Yearly need: 20,000. The part closes the back of a drive bay and carries its fan and main board. Pushing a drive home puts 60 N rearward on the board, at x 20.

Positions are from the middle of the bay's section, x right seen from the front, z up; the outside face is y 205. The bay is 41.1 mm high. The chassis floor's upper face is at z -19.55, and the inside width is 144 mm. Left and right, the guide rails end in faces at y 204 with M3 threads at x ±65, z -2.5 and 12. The lid and the rails' top strips end at y 195.

The board's rear face is at y 197, on four M3 points at x -9.5 and 49, z -7 and 11. Its SATA plug, 44 x 5.4 mm, faces out at x 20, z -11; jumpers at x -1, z 13.3 must be reachable, and a sounder at x -1.5, z 0.3 heard. The fan is 30 mm square at x -35, z 0, with holes 24 mm apart, a 28.4 mm bore and a 15 mm hub. Fingers must stay out of it. The screws have undercut 90-degree heads for thin sheet: M3 for the rails, 4.8 mm across the head, and 3.5 mm thread-forming for the fan, 5.3 mm across.

The 60 N decides the shape. A flat 1 mm sheet on screws 130 mm apart would bow about 3 mm under it, and the connector would not go home. A top flange 9.7 mm deep and a foot 8 mm deep, resting on the chassis floor, make it a channel and stiffen it about a hundredfold between the rails. The top flange also closes the gap behind the lid, and is slit in line with the rails.

Galvanised steel, 1 mm, from a progressive die suits the number and needs no finish.

The fan's grille is a ring of twelve holes between hub and 26.4 mm diameter, with 1.2 mm webs. It leaves about 290 mm² open, and no hole is wider than 6 mm. Four 4.2 mm holes take pressed-in standoffs for the board. The plug's window is 47 x 7.9 mm, so the plug clears it all round. Rail and fan screws are countersunk, which keeps the back flat; two diagonal screws hold the fan.

The model, in FreeCAD:

```python
"""Rear panel."""

from math import cos, radians, tan
import FreeCAD as App
import Part
from FreeCAD import Vector

WIDTH, HEIGHT, DEPTH = 146, 41.1, 205
SIDE, TOP = WIDTH / 2, HEIGHT / 2
SHEET, BEND = 1, 1  # thickness and inside radius
CORNER = SHEET + BEND
DIMPLE_H = 0.8
SEAM_Y, SEAM = 195, 0.3  # where lid and rails meet the rear panel
RAIL_X = 55.4
RAIL_OUT = SIDE - SHEET - DIMPLE_H
RELIEF = 1.2
EAR_SCREW_X = 65
EAR_SCREW_Z = (-2.5, 12)
REAR_FOOT = 8
SINK_HOLE = 3.4
SINK_D = 4.8
STANDOFF_D = 4.2
SATA_L = 44
SATA_H = 5.4
POST_X, GUIDE_Z, UPPER_POST_Z = (-9.5, 49), -7, 11
DOCK_X = 20
HOST_Z, JUMPER, SOUNDER = -11, (-1, 13.3), (-1.5, 0.3)
FAN_HOLES = 24
FAN_HUB = 15
FAN_X = -35
FAN_SINK, GRILLE_D, GRILLE_HOLES, GRILLE_WEB = (5.3, 3.9), 26.4, 12, 1.2
SIDES = (-1, 1)
X_AXIS, Y_AXIS = Vector(1, 0, 0), Vector(0, 1, 0)

# places on the rear face as (x, z)
REAR_SCREWS = [(s * EAR_SCREW_X, z) for s in SIDES for z in EAR_SCREW_Z]
FAN_SCREWS = [(FAN_X + s * FAN_HOLES / 2, s * FAN_HOLES / 2) for s in SIDES]
MAIN_POSTS = [(x, z) for z in (GUIDE_Z, UPPER_POST_Z) for x in POST_X]


def edges_along(shape, axis):
    """The edges of a shape that run parallel to an axis."""
    return [e for e in shape.Edges if abs(e.tangentAt(e.FirstParameter).dot(axis)) > 0.999]


def window(middle, length, height, r=1):
    """A cutter for a rectangular window with corner radius r."""
    x, z = middle
    box = Part.makeBox(length, SHEET, height, Vector(x - length / 2, DEPTH - SHEET, z - height / 2))
    return box.makeFillet(r, edges_along(box, Y_AXIS))


def round_hole(place, diameter):
    """A cutter for a round hole through the rear face."""
    x, z = place
    return Part.makeCylinder(diameter / 2, SHEET, Vector(x, DEPTH, z), -Y_AXIS)


def countersink(place, diameter):
    """A cutter for a 90 degree countersink in the rear face."""
    x, z = place
    return Part.makeCone(diameter / 2, 0, diameter / 2, Vector(x, DEPTH, z), -Y_AXIS)


def grille_hole():
    """One of a ring that lies over the fan's outlet."""
    half = radians(180 / GRILLE_HOLES)
    length = (GRILLE_D - FAN_HUB) / 2
    outer = (GRILLE_D * tan(half) - GRILLE_WEB / cos(half)) / 2
    inner = outer - length * tan(half)
    middle = FAN_X + (GRILLE_D + FAN_HUB) / 4
    outline = Part.makePolygon([
        Vector(middle - length / 2, DEPTH, -inner),
        Vector(middle + length / 2, DEPTH, -outer),
        Vector(middle + length / 2, DEPTH, outer),
        Vector(middle - length / 2, DEPTH, inner),
        Vector(middle - length / 2, DEPTH, -inner),
    ])
    prism = Part.Face(outline).extrude(Vector(0, -SHEET, 0))
    return prism.makeFillet(0.5, edges_along(prism, Y_AXIS))


foot = SHEET - TOP
profile = [
    (SEAM_Y + SEAM, TOP),
    (DEPTH, TOP),
    (DEPTH, foot),
    (DEPTH - REAR_FOOT, foot),
    (DEPTH - REAR_FOOT, foot + SHEET),
    (DEPTH - SHEET, foot + SHEET),
    (DEPTH - SHEET, TOP - SHEET),
    (SEAM_Y + SEAM, TOP - SHEET),
]
outline = Part.makePolygon([Vector(-RAIL_OUT, y, z) for y, z in profile + profile[:1]])
panel = Part.Face(outline).extrude(Vector(2 * RAIL_OUT, 0, 0))
for y, radius in ((DEPTH - SHEET, BEND), (DEPTH, CORNER)):
    bends = [e for e in edges_along(panel, X_AXIS) if abs(e.CenterOfMass.y - y) < 1e-4]
    panel = panel.makeFillet(radius, bends)

# the top flange is slit in line with the rails
slit = CORNER + SHEET
panel = panel.cut([
    Part.makeBox(RELIEF, DEPTH - SEAM_Y, slit, Vector(s * RAIL_X - RELIEF / 2, SEAM_Y, TOP - slit))
    for s in SIDES
])

# fan grille, windows for the host plug and the jumpers, holes for the sounder and the standoffs
hole = grille_hole()
cutters = [
    hole.rotated(Vector(FAN_X, DEPTH, 0), Y_AXIS, i * 360 / GRILLE_HOLES)
    for i in range(GRILLE_HOLES)
]
cutters += [
    window((DOCK_X, HOST_Z), SATA_L + 3, SATA_H + 2.5),
    window(JUMPER, 8, 5.5),
    round_hole(SOUNDER, 3),
]
cutters += [round_hole(place, STANDOFF_D) for place in MAIN_POSTS]
panel = panel.cut(cutters)

# countersunk screw holes for the ears and the fan
screws = [(place, SINK_HOLE, SINK_D) for place in REAR_SCREWS]
screws += [(place, FAN_SINK[1], FAN_SINK[0]) for place in FAN_SCREWS]
panel = panel.cut([round_hole(place, diameter) for place, diameter, _ in screws])
panel = panel.cut([countersink(place, diameter) for place, _, diameter in screws])

result = panel
Part.show(result)
```
